A float on a small aircraft's landing gear has to keep most of its lift when it is holed. This part closes off the float's front compartment, and four floats need one each.

- Place: across the float, 215 mm ahead of its middle. The float there is about 578 mm wide at its seam and 414 mm high.
- Shell: upper half 1.7 mm thick, lower half 1.2 mm, both thin formed plastic. Follow their inner surfaces and allow 0.18 mm for glue.
- A plastic band, 20 mm high and 1 mm thick, runs round the inside of the seam and must pass unbroken.
- A lengthwise rib butts against its rear face and takes part of the water's lift.
- Load: water on one side, up to about 200 mm deep.
- It must not soak up water. Every gram counts.
- 80 a year.

The part has to be watertight and very light, and its outline follows a shell curved both ways. Closed-cell rigid PVC foam takes up hardly any water and glues well to the plastic. A flat sheet of it can be cut by a computer-guided knife to any outline, so no tool is needed for 80 a year. It must not be cut by laser, as PVC then gives off hydrogen chloride, which is poisonous and eats the machine.

The sheet is 6 mm thick. That gives a broad glue line on the thin shell, and a firm face for the rib to butt against.

The outline is the float's inside less 0.18 mm for glue. At the seam it steps in over a height of 21 mm, so the 20 mm band runs past in one piece and the glue can seal round it. There are no holes, as any would join two compartments.

Below the seam, the outline keeps inside the float's sections at both faces of the sheet. The float is about 0.8 mm wider on each side at the rear face than at the front face, but its sloping bottom lies 0.9 mm higher there. Drawn to the rear face alone, the front edge would press up to 0.6 mm into the lower shell and leave no room for glue there. Drawn to the front face alone, the rear edge would press 0.7 mm into the bottom. The straight cut leaves a gap of about 1 mm at the rear edge of the sides and the front edge of the bottom, which the glue fills.

Bending under a one-sided head of water is the weak point of a foam plate this wide. It should be tested by flooding one compartment.

CAD program (build123d, mm):

```python
"""Front bulkhead. x runs across the float, y up from its seam, and z aft from the part's front face."""

import functools
import math
from build123d import *

CABIN = ((680, -930, 615, 240, 0.11, 0.03, 0), (720, -1090, 665, 315, 0.11, 0.03, 0), (830, -1205, 710, 365, 0.1, 0.03, 0), (985, -1240, 770, 405, 0.1, 0.03, 0),
         (1155, -1205, 795, 425, 0.1, 0.03, 0), (1335, -1105, 800, 430, 0.1, 0.02, 0), (1510, -1000, 775, 425, 0.1, 0.01, 0), (1690, -860, 730, 400, 0.1, 0, 0),
         (1850, -710, 665, 365, 0.1, 0, 0), (1975, -570, 590, 325, 0.1, 0, 0), (2050, -430, 480, 285, 0.06, 0, 0), (2110, -390, 400, 275, 0.03, 0, 0), (2185, -425, 425, 325, 0.02, 0, 0))
BOND = 0.18
STRAP_T = 1
BAND_W = 20
FLOAT_TOP = ((0, -552, 555, 305, 0.11, 0.08, 0), (48, -544, 525, 297, 0.11, 0.08, 0), (135, -478, 388, 265, 0.11, 0.08, 0), (220, -365, 240, 212, 0.1, 0.08, 0), (282, -232, 78, 132, 0.08, 0.08, 0), (288, -108, -58, 20, 0.02, 0.08, 0))
FLOAT_PITCH, FLOAT_DEEP = 8.5, 106
FLOAT_RAKE = math.tan(math.radians(FLOAT_PITCH))
FLOAT_HULL = (FLOAT_TOP[0], (-36, -546, 550, 302, 0.11, 0.08, 0.03), (-78, -495, 515, 278, 0.11, 0.08, 0.1), (-102, -410, 435, 222, 0.11, 0.08, FLOAT_RAKE), (-FLOAT_DEEP, -345, 370, 180, 0.11, 0.08, FLOAT_RAKE))
FLOAT_WALL = 1.7
HULL_WALL = 1.2
BULKHEAD_X = {"front": -215, "rear": 135}
BULKHEAD_T = 6


def cos(angle):
    return math.cos(math.radians(angle))


def sin(angle):
    return math.sin(math.radians(angle))


def blend(rows, v):
    """The row at v, 0 to 1, on the cubic B-spline that the rows steer."""
    rows = [[2 * a - b for a, b in zip(*rows[:2])], *rows, [2 * b - a for a, b in zip(*rows[-2:])]]
    k = max(0, min(int(v * (len(rows) - 3)), len(rows) - 4))
    t = v * (len(rows) - 3) - k
    weights = ((1 - t) ** 3, 3 * t**3 - 6 * t * t + 4, -3 * t**3 + 3 * t * t + 3 * t + 1, t**3)
    return [sum(w * value for w, value in zip(weights, column)) / 6 for column in zip(*rows[k:k + 4])]


def skin_point(rows, u, v):
    """The point of a shell at u, 0 to 1 round it from the tail, and v, 0 to 1 from its first row to its last."""
    z, nose, tail, half, full, flare, rake = blend(rows, v)
    c, s = cos(360 * u), sin(360 * u)
    r = 1 + full * (2 * c * s) ** 2
    x = (nose + tail) / 2 + (tail - nose) / 2 * r * c
    return Vector(x, half * r * s * (1 + flare * r * c), z + rake * x)


def sunk_point(rows, u, v, depth):
    """The point so deep under the skin. Open rims stay in their plane; the floats' last rows are shut by a flat."""
    p, step, way, shut = skin_point(rows, u, v), 1e-4, math.copysign(1, rows[-1][0] - rows[0][0]), rows is not CABIN
    along, up = skin_point(rows, u + step, v) - p, skin_point(rows, u, v + step) - p
    q = p - along.cross(up).normalized() * depth * way
    if shut and v == 1:
        return Vector(q.X, q.Y, rows[-1][0] + rows[-1][6] * q.X - way * depth * math.hypot(1, rows[-1][6]))
    rim = max(0, v if shut else min(v, 1 - v))
    return q + up * ((p.Z - q.Z) / up.Z * (1 - 12 * rim) ** 3) if rim < 1 / 12 else q


@functools.cache
def hull(rows, depth=0, patches=8, spans=7):
    """The solid that lies so deep under the skin of these rows."""
    sections, count, levels = [], patches * spans, 2 * len(rows) + 11
    for level in range(levels):
        ring = [sunk_point(rows, (k + spans / 2) / count, level / (levels - 1), depth) for k in range(count)]
        way = lambda k: ((ring[(k + 1) % count] - ring[k - 1]) * 8 - ring[(k + 2) % count] + ring[k - 2]) / 12
        patch = lambda k, pace: Edge.make_spline([ring[(k + i) % count] for i in range(spans + 1)], [way(k) / pace, way((k + spans) % count) / pace], parameters=[i * pace for i in range(spans + 1)], scale=False)
        sections.append(Wire([patch(k * spans, 1 + k % 2) for k in range(patches)]))
    return Solid.make_loft(sections)


FAR = 3000


@functools.cache
def seam_body(inside, half):
    """What lies so far inside a float's walls, from half below its seam to half above."""
    def rim(rows, depth, high):
        points = []
        for k in range(96):
            v = 0.02 * bool(high)
            for _ in range(5 * bool(high)):
                v *= high / sunk_point(rows, k / 96, v, depth).Z
            points.append(Vector(*tuple(sunk_point(rows, k / 96, v, depth))[:2], high))
        return Wire([Edge.make_spline(points, periodic=True, parameters=list(range(97)))])
    return Solid.make_loft([rim(FLOAT_HULL, HULL_WALL + inside, -half), *(rim(FLOAT_TOP, FLOAT_WALL + inside, high) for high in (0, half))], ruled=True)


which = "front"

def cut(body, x):
    plane = Plane.YZ.offset(BULKHEAD_X[which] + x)
    return plane.to_local_coords(section(body, plane))

narrow = BULKHEAD_T * (which == "rear")
upper = cut(hull(FLOAT_TOP, FLOAT_WALL + BOND), narrow)
lower = [cut(hull(FLOAT_HULL, HULL_WALL + BOND), x) for x in (0, BULKHEAD_T)]  # the sides are narrower at the front face, and the bottom is higher at the rear face
inside_band = cut(seam_body(STRAP_T + BOND, BAND_W / 2 + 1), narrow)
with BuildPart() as p:
    with BuildSketch():
        add(lower[0])
        add(lower[1], mode=Mode.INTERSECT)
        add(upper)
        Rectangle(FAR, BAND_W + 1, mode=Mode.SUBTRACT)
        add(inside_band)
    extrude(amount=BULKHEAD_T)

result = p.part
```
